An engine hangs by four M6 screws on the flat end of a thin aluminium bulkhead. This part keeps the screws' pull from working the sheet.

- The bulkhead is 1 mm thick; its inside is flat to a radius of 68 mm from the axis.
- Screws at ±43 mm across and ±35 mm up from the axis, heads 10 mm across, on this part's side.
- Each screw is 20 mm long. It passes this part, the sheet and an 8 mm spacer, then needs 6 to 9 mm of thread in a rubber mount.
- A fuel valve, 50 × 26 mm, sits on the sheet at the axis and must come off by itself.
- Pull: about 160 N per screw at 5 g, with single-cylinder vibration.
- Petrol vapour is present.
- Two are needed a year.

All four screws lie 55.4 mm from the axis, so one flat ring can tie them together and leave the middle free for the valve. I make it 132 mm outside, which stays 2 mm clear of the bulkhead's bend, and 88 mm inside. The valve's corners reach only 28 mm from the axis. The screws then run close to the middle of the 22 mm wide band.

The thickness is 3 mm. That is 27 times as stiff in bending as the 1 mm sheet, so the pull spreads between the screws and doesn't dish the sheet under each head. It also leaves 20 − 3 − 1 − 8 = 8 mm of thread in the mount, inside the permitted range.

The ring is laser-cut from 6061-T6 plate, with four 6.6 mm clearance holes. It needs no bends, threads or further machining.

CAD program (CadQuery, mm):

```python
"""Firewall ring. Spreads the pull of the rubber mounts' screws over the flat end of the cone-shaped bulkhead."""

import cadquery as cq

CONE_END_R = 70
ISOLATOR_AT = (43, 35)
FIREWALL_T = 3


def corners(x, y):
    """The two or four places at plus and minus x and y."""
    return sorted({(i * x, k * y) for i in (-1, 1) for k in (-1, 1)})


result = (
    cq.Workplane("XY")
    .circle(CONE_END_R - 4)
    .circle(CONE_END_R - 26)
    .pushPoints(corners(*ISOLATOR_AT))
    .circle(3.3)
    .extrude(FIREWALL_T)
)
```
